The last piece of a robot's wrist: it turns with the final reducer and offers tools a standard face.

Datum is the reducer's output face. The output is 36 mm across, with six M4 threads on a 23 mm circle and a 13 mm rubber cap in its middle that must not work loose. The reducer's fixed housing, 48 mm across, begins 3 mm behind the datum. Peak torque is 23 N m.

The tool side follows ISO 9409-1-40-4-M6: 50 mm spigot, 25 mm recess, four M6 on a 40 mm circle, 6 mm dowel on the same circle. Keep the tool face within 18 mm of the datum, since every millimetre adds load to the wrist.

Opposite the dowel, 8 mm ahead of the datum, a 4 mm gauge pin enters from the side, 6 mm deep. Spatter lands here and tools are changed often. 400 a year.

Frequent tool changes wear threads, so I use 42CrMo4 rather than aluminium, turned and then drilled, with nickel against rust.

The tool face is 14 mm ahead of the output. Behind the datum a 2 mm skirt, bored 36 mm, centres the flange on the output and stays 1 mm clear of the fixed housing. Six M4 screws sit in 8 mm deep counterbores, below the tool face. At 4.5 N m each clamps about 5.6 kN, and friction at 0.15 holds 6 × 5,600 × 0.15 × 0.0115 ≈ 58 N m against 23.

The recess is 25 mm wide and 4 mm deep. Beneath it the bore narrows to 10 mm, so the 13 mm rubber cap can't come out. The M6 threads are blind, drilled 13 mm deep from the tool face and tapped 11 mm, which is ample for M6 in this steel. Threads that ran right through would cut 1 mm into the skirt's 36 mm bore behind the datum, and a tool screw that reached more than 14 mm deep would press on the output's rim and push the flange off its seat. Tool screws must reach less than 11 mm deep, or they jam at the thread's end before they clamp the tool. The dowel hole and the reamed gauge hole complete the face.

The part in CadQuery (millimetres):

```python
"""Tool flange."""

import math
import cadquery as cq

FLANGE_X = 80
PITCH = {3: 0.5, 4: 0.7, 5: 0.8, 6: 1, 8: 1.25, 10: 1.5, 12: 1.75, 16: 2}
CLEARANCE = {3: 3.4, 4: 4.5, 5: 5.5, 6: 6.6, 8: 9, 10: 11, 12: 13, 16: 17.5}
COUNTERBORE = {3: 6.5, 4: 8, 5: 10, 6: 11, 8: 15, 10: 18, 12: 20, 16: 30}
LEAD_IN = 0.5
PLAY = 0.04
GAUGE_D, GAUGE_DEPTH, GAUGE_SPAN = 4, 6, 44  # at its zero, a reamed hole on each side of a joint takes the two sliding pins of the zeroing gauge
OUT, OUT_D, OUT_PCD, OUT_M, OUT_N = 18, 36, 23, 4, 6  # the short-cup unit of size 17, 62 x 26.5
NOSE_X = 48
FLANGE_D, FLANGE_RECESS, FLANGE_PCD, DOWEL_D = 50, 25, 40, 6  # ISO 9409-1-40-4-M6
FLANGE_T, DISC_T = FLANGE_X - NOSE_X - OUT, 3
SENSOR_FLOOR = 4
SENSOR_M, SENSOR_LENGTH = 6, 16  # blind, so that no tool screw reaches the reducer's output
BORE_D = 10

thread_depth = math.ceil(SENSOR_LENGTH - (DISC_T + SENSOR_FLOOR) + 1.5 * PITCH[SENSOR_M])
drill_depth = math.ceil(thread_depth + 2 * PITCH[SENSOR_M])
tap_drill = round(SENSOR_M - PITCH[SENSOR_M] + 0.01, 1)

# The closed outline (radius, z) of the turned piece, with its square outer corners broken.
rim, recess, bore, seat = (FLANGE_D - PLAY) / 2, FLANGE_RECESS / 2, BORE_D / 2, OUT_D / 2
half_section = [
    (rim - LEAD_IN, -2),
    (rim, -2 + LEAD_IN),
    (rim, FLANGE_T - LEAD_IN),
    (rim - LEAD_IN, FLANGE_T),
    (recess + LEAD_IN, FLANGE_T),
    (recess, FLANGE_T - LEAD_IN),
    (recess, FLANGE_T - 4),
    (bore + LEAD_IN, FLANGE_T - 4),
    (bore, FLANGE_T - 4 - LEAD_IN),
    (bore, LEAD_IN),
    (bore + LEAD_IN, 0),
    (seat, 0),
    (seat, -2 + LEAD_IN),
    (seat + LEAD_IN, -2),
]
flange = cq.Workplane("XZ").polyline(half_section).close().revolve(360, (0, 0, 0), (0, 1, 0))

# screws into the reducer's output
flange = (
    flange.faces(">Z")
    .workplane(origin=(0, 0, FLANGE_T))
    .polarArray(OUT_PCD / 2, 0, 360, OUT_N)
    .cboreHole(CLEARANCE[OUT_M], COUNTERBORE[OUT_M], 8)
)

# tapped holes for the tool
for diameter, depth in ((SENSOR_M, thread_depth), (tap_drill, drill_depth)):
    flange = (
        flange.faces(">Z")
        .workplane(origin=(0, 0, FLANGE_T))
        .polarArray(FLANGE_PCD / 2, 45, 360, 4)
        .hole(diameter, depth)
    )

# dowel hole
flange = (
    flange.faces(">Z")
    .workplane(origin=(0, 0, FLANGE_T))
    .pushPoints([(0, FLANGE_PCD / 2)])
    .hole(DOWEL_D, 8)
)

# gauge hole in the rim
gauge_hole = (
    cq.Workplane("XZ", origin=(0, -FLANGE_D / 2 + GAUGE_DEPTH, 30 + GAUGE_SPAN - NOSE_X - OUT))
    .circle(GAUGE_D / 2)
    .extrude(GAUGE_DEPTH + 2)
)

result = flange.cut(gauge_hole)
```
